A vertical ball screw turns in two angular-contact bearings at the top of a housing. Something must hold them down in their bore while the screw turns freely.

- The bearings' outer rings are 35 mm outside and 23 mm inside; they stand 0.3 mm proud of the housing.
- The inner rings turn with the screw and must not be touched.
- The screw is 20 mm thick above the bearings.
- Housing top: 82 mm across, four M5 threads on a 54 mm circle.
- Upward thrust from the screw: up to 2,150 N, when the drive gives its peak.
- Indoors, bearings sealed. Yearly need: 30.

The cap must press on the outer ring and nothing else. A 30 mm recess, 2 mm deep, leaves a flat that bears on the ring between 30 and 35 mm and stays clear of the inner ring. Because the bearings stand 0.3 mm proud, the screws clamp them before the cap can reach the housing.

The part is a disc of 70 mm, 8 mm thick, turned from both sides in 6061-T6. Thirty a year suit a lathe, and the stress allows aluminium, provided that the M5 screws are tightened to 2 N·m and no more. The cap doesn't rest on the housing, so their pull bends it too: about 2 kN each, 8 kN in all. Even with the whole thrust of 2,150 N added, some 10.2 kN acts about 11 mm inside the screw circle, which bends the disc to some 100 MPa; 6061-T6 yields at about 240 MPa. The usual 6 N·m for an M5 screw of class 8.8 would pull with some 7 kN each and bend the disc to about 270 MPa, which is too much.

The 22 mm bore leaves 1 mm around the screw. Four 5.5 mm holes on the 54 mm circle take the M5 screws.

The model, in FreeCAD:

```python
"""Bearing cap."""

import FreeCAD as App
import Part
from FreeCAD import Vector

CLEARANCE = {3: 3.4, 4: 4.5, 5: 5.5, 6: 6.6, 8: 9, 10: 11, 12: 13.5}
CAP_PCD = 54
CAP_T = 8
Z = Vector(0, 0, 1)
SIGNS = (-1, 1)


def corners(x, y, z=0):
    return [Vector(i * x, j * y, z) for i in SIGNS for j in SIGNS]


def on_circle(pcd, z=0):
    """Four places on a pitch circle, at 45 degrees to the axes."""
    return corners(pcd / 8**0.5, pcd / 8**0.5, z)


def holes(shape, d, points, way, depth):
    """Holes from each point along a way; a tapped one is at its major diameter."""
    return shape.cut([Part.makeCylinder(d / 2, depth, p, way) for p in points])


piece = Part.makeCylinder(35, CAP_T)
rim = [e for e in piece.Edges if abs(e.CenterOfMass.z - CAP_T) < 1e-6]
piece = piece.makeChamfer(1, rim)
piece = piece.cut(Part.makeCylinder(15, 2))
piece = piece.cut(Part.makeCylinder(11, CAP_T))
piece = holes(piece, CLEARANCE[5], on_circle(CAP_PCD), Z, CAP_T)

result = piece
Part.show(result)
```
